Each year 2,000 wheel bodies are needed for a robot that rolls on the frames of solar modules in sun and sand. The wheel sits on a 14.95 mm steel shaft between a 20 mm shoulder and a 25 mm set collar, 30 mm apart. A key 5 mm wide and 22 mm long, with round ends, stands 2 mm out of the shaft and is centred between them. A rubber tyre, 106 mm inside and 30 mm wide, is moulded onto the body. A decorative face of 99.2 mm diameter and 12 mm depth is glued into its outer side. The wheel carries up to 200 N and passes at most 10 N m.

At 2,000 a year a mould pays, and the tyre can be moulded straight onto the rim. Glass-filled PA6 is stiff enough and doesn't rust.

The check is the key. 10 N m at 7.5 mm radius is 1,333 N, over 17 mm of straight key 2 mm high: 39 MPa at most, acceptable for short peaks. The boss is thickened round the keyway to keep 3 mm of wall there.

A 3 mm web joins boss and rim. Ten ribs, 2.2 mm thick, stiffen it from behind, which leaves the front open as a 12 mm deep pocket for the glued face. The mould parts in the middle of the rim, and the walls have 1° of draft both ways. A drafted bore would let the wheel wobble, so the bore is reamed to 15.03 mm after moulding and its keyway broached.

CAD program (build123d, mm):

```python
"""Running hub."""

from math import radians, tan
from build123d import *

WHEEL_W = 30
RIM_D = 106
FACE_D = 100
HUB_WALL = 3
HUB_RIBS = 10
DRAFT = 1
SHAFT_D = 15
SLEEVE_BORE = 15.03
KEY_SEAT = {15: (5, 3, 2.3), 12: (4, 2.5, 1.8)}


def turned(*points):
    """Half of the section of a round piece, from (diameter, z) corners."""
    with BuildSketch(Plane.XZ) as half:
        Polygon(*[(d / 2, z) for d, z in points], align=None)
    return half.sketch


def keyed_bore(shaft, play=0):
    """A bore with a DIN 6885 keyway on its +X side."""
    width, _, depth = KEY_SEAT[shaft]
    with BuildSketch() as bore:
        Circle((shaft + play) / 2)
        Rectangle(shaft / 2 + depth, width + play, align=(Align.MIN, Align.CENTER))
    return bore.sketch


def lean(depth):
    """What draft takes off a diameter over this depth."""
    return 2 * depth * tan(radians(DRAFT))


def hub(boss):
    """Rim, web, ribs and a solid boss; the wheel's face is on the +Z side."""
    half, w = WHEEL_W / 2, HUB_WALL
    inside = RIM_D - 2 * w - 1
    with BuildPart() as body:
        revolve(turned((0, -half), (boss - lean(half), -half), (boss, 0), (inside, 0), (inside + lean(half), -half), (RIM_D - lean(half), -half), (RIM_D, 0), (RIM_D - lean(half), half),
                       (FACE_D, half), (FACE_D - lean(half - w), w), (boss, w), (boss - lean(half - w), half), (0, half)))
        fillet([edge for edge in body.edges().filter_by(GeomType.CIRCLE).filter_by_position(Axis.Z, 0, w) if edge.radius < RIM_D / 2 - 1], 0.8)
        with BuildSketch():  # ribs behind the web
            with PolarLocations((boss + inside) / 4, HUB_RIBS, 180 / HUB_RIBS):
                Rectangle((inside - boss) / 2 + 3, 2.2)
        extrude(amount=-(half - 4), taper=DRAFT)
    return body.part


def keyed_hub():
    """The running hub before its bore."""
    width, _, depth = KEY_SEAT[SHAFT_D]
    with BuildPart() as body:
        add(hub(SHAFT_D + 2 * HUB_WALL))
        with BuildSketch():  # wall round the keyway
            Rectangle(SHAFT_D / 2 + depth + HUB_WALL, width + 2 * HUB_WALL, align=(Align.MIN, Align.CENTER))
        extrude(amount=WHEEL_W / 2, both=True, taper=DRAFT)
    return body.part


with BuildPart() as body:
    add(keyed_hub())
    extrude(keyed_bore(SHAFT_D, SLEEVE_BORE - SHAFT_D), WHEEL_W, both=True, mode=Mode.SUBTRACT)

result = body.part
```
